This is the bottom plate of a robot's turning torso. Positions are in mm from the turning axis, x forward and y left.

- Below: a hub, 100 across with an open 42 mm well for cables, and M6 threads at (±30, ±25).
- Above: two 20 mm square bars across the torso at x = ±30. The M6 bolts pass through them. Each also has M4 threads at y = ±115.
- Front panel: M4 at (106.5, ±70). Rear sill: M4 at (−112.5, ±20).
- USB hub: M3 at x = 54 and 82, y = ±47.
- Circuit board: M3 at x = −96 and −52, y = −79, 0 and 79.
- It closes an eight-sided opening 325 wide and 243 deep, with corners cut 64 across and 74 deep.
- A fixed rim passes 9 mm below its top face.
- The torso weighs about 19 kg. White finish, humid air.
- Five per year.

The 19 kg need not bend this plate. The M6 bolts clamp it between the bars and the hub, so the load passes straight through its thickness, and elsewhere it only closes the torso and carries light electronics.

That allows a flat 3 mm sheet of 5052 aluminium, laser-cut in one piece with no folds. It leaves 6 mm above the fixed rim. Three millimetres also give an M3 thread six full pitches, so the USB hub's screws and the board's standoffs go straight into the plate, without loose nuts in a closed torso.

The M6 and M4 holes are clearance holes, 6.6 and 4.5 mm, to take up the error between bars, hub and panels. The central opening repeats the hub's 42 mm well, so that cables meet no step.

The outline follows the opening exactly, because its edge shows. The edges are broken by 0.3 mm before white paint, which would otherwise be thin on a sharp corner.

The model, in CadQuery:

```python
"""Torso floor."""

import cadquery as cq

CLEAR = {2.5: 2.9, 3: 3.4, 4: 4.5, 5: 5.5, 6: 6.6}
HUB_WELL_D = 42
WAIST_BOLTS = (60, 50)
TORSO_D = 243
TORSO_W = 322
LOWER_FACET = (74, 64, 93)
SKIN_T = 1.5
LID_T = 3
FLANGE_SCREW_IN = 15
FRONT_SCREW_Y = 70
SILL = 15
SILL_SCREW_Y = 20
BAR_SCREW_Y = 115
LOWER_BAR_X = WAIST_BOLTS[0] / 2
USB_HUB_X, TORSO_BOARD_X = 68, -74
USB_HUB = (40, 84, 22)
TORSO_BOARD_HOLES = [(x, y) for x in (-79, 0, 79) for y in (-22, 22)]


def grid(dx, dy, at=(0, 0)):
    return [(at[0] + i * dx / 2, at[1] + j * dy / 2) for i in (-1, 1) for j in (-1, 1)]


def octagon(w, h, lower, upper):
    """A face of the torso, from its lower edge; lower and upper are the corners cut off, across and high."""
    half = [(w / 2 - lower[0], 0), (w / 2, lower[1]), (w / 2, h - upper[1]), (w / 2 - upper[0], h)]
    return half + [(-x, y) for x, y in half[::-1]]


def module_holes(size, centre=(0, 0)):
    return grid(size[0] - 12, size[1] + 10, centre)


FOOT_SCREWS = [(TORSO_D / 2 - FLANGE_SCREW_IN, y * FRONT_SCREW_Y) for y in (-1, 1)]
SILL_X = SKIN_T + SILL / 2 - TORSO_D / 2
SILL_SCREWS = [(SILL_X, y * SILL_SCREW_Y) for y in (-1, 1)]
# The board lies a quarter turn round
TORSO_BOARD_SCREWS = [(TORSO_BOARD_X - y, x) for x, y in TORSO_BOARD_HOLES]


def lid_outline(facet):
    return [(y - TORSO_D / 2, x) for x, y in octagon(TORSO_W + 2 * SKIN_T, TORSO_D, facet[1::-1], facet[1::-1])]


def make_torso_floor():
    return (
        cq.Workplane("XY")
        .polyline(lid_outline(LOWER_FACET))
        .close()
        .extrude(LID_T)
        .faces(">Z")
        .workplane(origin=(0, 0, 0))
        .pushPoints([(0, 0)])
        .hole(HUB_WELL_D)
        .pushPoints(grid(*WAIST_BOLTS))
        .hole(CLEAR[6])
        .pushPoints(FOOT_SCREWS + SILL_SCREWS + grid(2 * LOWER_BAR_X, 2 * BAR_SCREW_Y))
        .hole(CLEAR[4])
        .pushPoints(module_holes(USB_HUB, (USB_HUB_X, 0)) + TORSO_BOARD_SCREWS)
        .hole(3)
    )


result = make_torso_floor()
```
